Needed: 42,000 identical sheets a year, 28 to a motor. Stacked, they form the stator core of a small outer-rotor motor.

- Inside, the core is bonded to a cylinder of 39.96 mm.
- Outside, 28 magnets, 6 mm wide and 10 mm long, pass with their flat faces 31 mm from the axis. Keep at least 0.3 mm of running clearance.
- The winding has 24 coils of 32 turns, in wire 0.55 mm thick over its enamel, wound in place over a 0.25 mm resin coat.
- The field alternates at up to 970 Hz.
- The sheets must line up on a stacking fixture.
- The stack reacts 2.11 N·m.

At 970 Hz thick iron would heat up, so I take 0.35 mm M270-35A; 28 sheets give 9.8 mm, close to the magnets' length. This quantity pays for a progressive die, which pierces the slots and then cuts bore and outline in one stroke.

The outline is 61.2 mm across, for a 0.4 mm air gap, and the bore is 40 mm. There are 24 teeth, one for each coil. They are 2.3 mm wide, to leave the slots to copper, and end in shoes 5.8 mm wide that gather the field and keep the turns in. The openings between shoes, 2.1 mm at the narrowest, let the wire through. A 2 mm ring of iron joins the teeth.

A half-round notch of 1 mm radius in the bore clocks each sheet. It lies under a tooth, where there is iron to spare. Slot corners have 0.2 mm radii.

The model, in CadQuery:

```python
"""Lamination."""

import math
import cadquery as cq

SLOTS, STATOR_D, STATOR_BORE, BACK_IRON_D = 24, 61.2, 40, 44
TOOTH_W, SHOE_W, SHOE_R, SHEET_CORNER = 2.3, 5.8, 29.9, 0.2
NOTCH_D, NOTCH_ANGLE = 2, -30  # clocks the sheets on the stacking fixture
SHEET_T = 0.35


def polar(r, angle):
    return (r * math.cos(math.radians(angle)), r * math.sin(math.radians(angle)))


def turned(point, angle):
    """A point turned about the axis."""
    x, y = point
    return polar(math.hypot(x, y), math.degrees(math.atan2(y, x)) + angle)


def tooth_side():
    """Corners of one side of a stator tooth along +x, from the slot's middle to the air gap."""
    root_r, half, shoe = BACK_IRON_D / 2, TOOTH_W / 2, SHOE_W / 2
    return [polar(root_r, 180 / SLOTS), (math.sqrt(root_r**2 - half**2), half), (SHOE_R, half), (SHOE_R, shoe),
            (math.sqrt((STATOR_D / 2) ** 2 - shoe**2), shoe)]


def core_outline():
    """The stator's back iron and teeth, with sharp corners."""
    side = tooth_side()
    other_side = [(x, -y) for x, y in side]
    outline = cq.Workplane("XY").moveTo(*other_side[0])
    for k in range(SLOTS):
        angle = k * 360 / SLOTS
        outline = (
            outline
            .polyline([turned(p, angle) for p in other_side[1:]], includeCurrent=True)
            .threePointArc(polar(STATOR_D / 2, angle), turned(side[-1], angle))
            .polyline([turned(p, angle) for p in reversed(side[:-1])], includeCurrent=True)
        )
    return outline.close()


def is_tooth_corner(edge):
    """True at a tooth's root and shoe, False at the slot's middle and the air gap."""
    c = edge.Center()
    from_tooth = math.degrees(math.atan2(c.y, c.x)) % (360 / SLOTS)
    at_slot_middle = abs(from_tooth - 180 / SLOTS) < 0.1
    at_air_gap = math.hypot(c.x, c.y) > STATOR_D / 2 - 0.1
    return not at_slot_middle and not at_air_gap


bore = cq.Workplane("XY").circle(STATOR_BORE / 2).extrude(SHEET_T)
notch = cq.Workplane("XY").moveTo(*polar(STATOR_BORE / 2, NOTCH_ANGLE)).circle(NOTCH_D / 2).extrude(SHEET_T)

lamination = (
    core_outline()
    .extrude(SHEET_T)
    .edges("|Z")
    .filter(is_tooth_corner)
    .fillet(SHEET_CORNER)
    .cut(bore)
    .cut(notch)
)

result = lamination
```
